Please design the plate that carries the tool on a guided air cylinder and ties its three rods together. Take the plate's centre as datum.

Behind it, a 15.97 mm piston rod stands on the centre, its end tapped M8. Two 15.99 mm guide rods stand 43 mm to each side, tapped M10. An M8 hexagon screw with a 5.3 mm high head holds the piston rod; low-head M10 cap screws, with heads 16 mm wide and 6 mm high, hold the guide rods. Their bearings set the rods' lines, so the plate must not force them. In front, the tool needs four M8 threads on 104 × 30 mm and two 4 mm dowels 50 mm apart, and nothing may stand proud of that face.

The tool weighs up to 30 kg. At each hard stop it pulls or pushes against the centre rod with up to 3.54 kN, for 15 million strokes. Side load is 89 N. Room: 135 mm wide, 60 mm high, 15 mm thick. We build 2,000 a year.

The hard stop decides the material and the height. If the tool bears only on its outer screws, the bending moment is 3,540 × 104 / 4 = 92 N m. The weakest section, through the centre counterbore, then sees about 135 MPa, one way and then the other. That is too much for aluminium over 15 million strokes. It is too much for S235 as well: the holes can double the stress at their edges, to about 270 MPa, and smooth S235 stands only about 180 MPa in reversed bending. So the plate is 42CrMo4, quenched and tempered to at least 1,000 MPa tensile strength, which stands about 500 MPa smooth and unplated. Milling marks and the plate's size can take a third of that, which leaves about 330 MPa. A plate 44 mm high would see 171 MPa, and about 340 MPa at the holes' edges, so I make it 50 mm high. I leave off nickel plating: that can halve the 500 MPa to about 250 MPa, less than the holes' edges see. The plate's fatigue life is still to be tested. I mill the plate from flat steel, bought quenched and tempered, to 118 × 50 × 12 mm in two set-ups, then blacken and oil it.

The rods stand in recesses 2 mm deep. These are 16.4 mm wide for the piston rod and 16.1 mm for the guide rods, so each rod finds its own line before its screw is tightened. The counterbores, 6 mm deep at the centre and 6.5 mm at the guides, sink the screw heads below the tool face; the centre one takes a 13 mm socket. The tool threads run right through for full engagement.

The part in build123d (millimetres):

```python
"""End plate. Its tool face lies on z = 0, and the rods stand in recesses in the face at z = PLATE_T."""

from build123d import *

GUIDE_Y = 43
EDGE = 0.3  # broken edges and small lead-ins
M8 = (8, 1.25, 6.8)
DOWEL_D, DOWEL_DRILL, DOWEL_DEPTH, DOWEL_DRILL_DEPTH = 4, 3.8, 6, 7  # H7, for ISO 2338 pins
# 42CrMo4, quenched and tempered to at least 1,000 MPa; blackened and oiled, never nickel plated
PLATE_W, PLATE_H, PLATE_T, PLATE_EDGE = 118, 50, 12, 0.5  # the height keeps down the stress at the centre holes
TOOL_PATTERN = (104, 30)  # four M8, through
PLATE_DOWEL_Y = 25
MARK_HOLE_D, MARK_HOLE_Z, MARK_HOLE_DEPTH = 3, -16.5, 4
ROD_SEAT = 2  # depth of the rods' recesses
PISTON_ROD_SEAT_D, GUIDE_ROD_SEAT_D = 16.4, 16.1  # each rod finds its own line before it is tightened
BOLT_CLEAR, GUIDE_SCREW_CLEAR = 8.5, 11
GUIDE_CBORE_D, GUIDE_CBORE_DEPTH = 18, 6.5
BOLT_CBORE_D, BOLT_CBORE_DEPTH, BOLT_CBORE_EDGE = 20, 6, 1  # takes a 13 mm socket
DOWN = (Align.CENTER, Align.CENTER, Align.MAX)


def recess(d, depth, edge=EDGE):
    """A flat-bottomed hole with a chamfered mouth at each current location."""
    Cylinder(d / 2, depth, align=DOWN, mode=Mode.SUBTRACT)
    Cone(d / 2, d / 2 + edge, edge, align=DOWN, mode=Mode.SUBTRACT)


def tapped_hole(thread, thread_depth, drill_depth, edge=EDGE):
    """A countersunk tapped hole at each current location."""
    major, _, drill = thread
    recess(major, thread_depth, edge)
    Cylinder(drill / 2, drill_depth, align=DOWN, mode=Mode.SUBTRACT)


def reamed_hole(d, depth, drill, drill_depth):
    """A countersunk reamed hole at each current location."""
    recess(d, depth)
    Cylinder(drill / 2, drill_depth, align=DOWN, mode=Mode.SUBTRACT)


face = Plane((0, 0, 0), x_dir=(-1, 0, 0), z_dir=(0, 0, -1))
with BuildPart() as plate:
    with BuildSketch() as outline:
        Rectangle(PLATE_W, PLATE_H)
        chamfer(outline.vertices(), PLATE_EDGE)
    extrude(amount=PLATE_T)
    chamfer(plate.edges().filter_by(Plane.XY), PLATE_EDGE)
    with Locations(face):
        recess(BOLT_CBORE_D, BOLT_CBORE_DEPTH, BOLT_CBORE_EDGE)
        Hole(BOLT_CLEAR / 2)
        with GridLocations(2 * GUIDE_Y, 0, 2, 1):
            recess(GUIDE_CBORE_D, GUIDE_CBORE_DEPTH)
            Hole(GUIDE_SCREW_CLEAR / 2)
        with GridLocations(*TOOL_PATTERN, 2, 2):
            tapped_hole(M8, PLATE_T, PLATE_T)
        with GridLocations(2 * PLATE_DOWEL_Y, 0, 2, 1):
            reamed_hole(DOWEL_D, DOWEL_DEPTH, DOWEL_DRILL, DOWEL_DRILL_DEPTH)
        with Locations((0, MARK_HOLE_Z)):
            Hole(MARK_HOLE_D / 2, MARK_HOLE_DEPTH)
    with Locations((0, 0, PLATE_T)):
        with GridLocations(*TOOL_PATTERN, 2, 2):
            tapped_hole(M8, PLATE_T, PLATE_T)
        recess(PISTON_ROD_SEAT_D, ROD_SEAT)
        with GridLocations(2 * GUIDE_Y, 0, 2, 1):
            recess(GUIDE_ROD_SEAT_D, ROD_SEAT)

result = plate.part
```
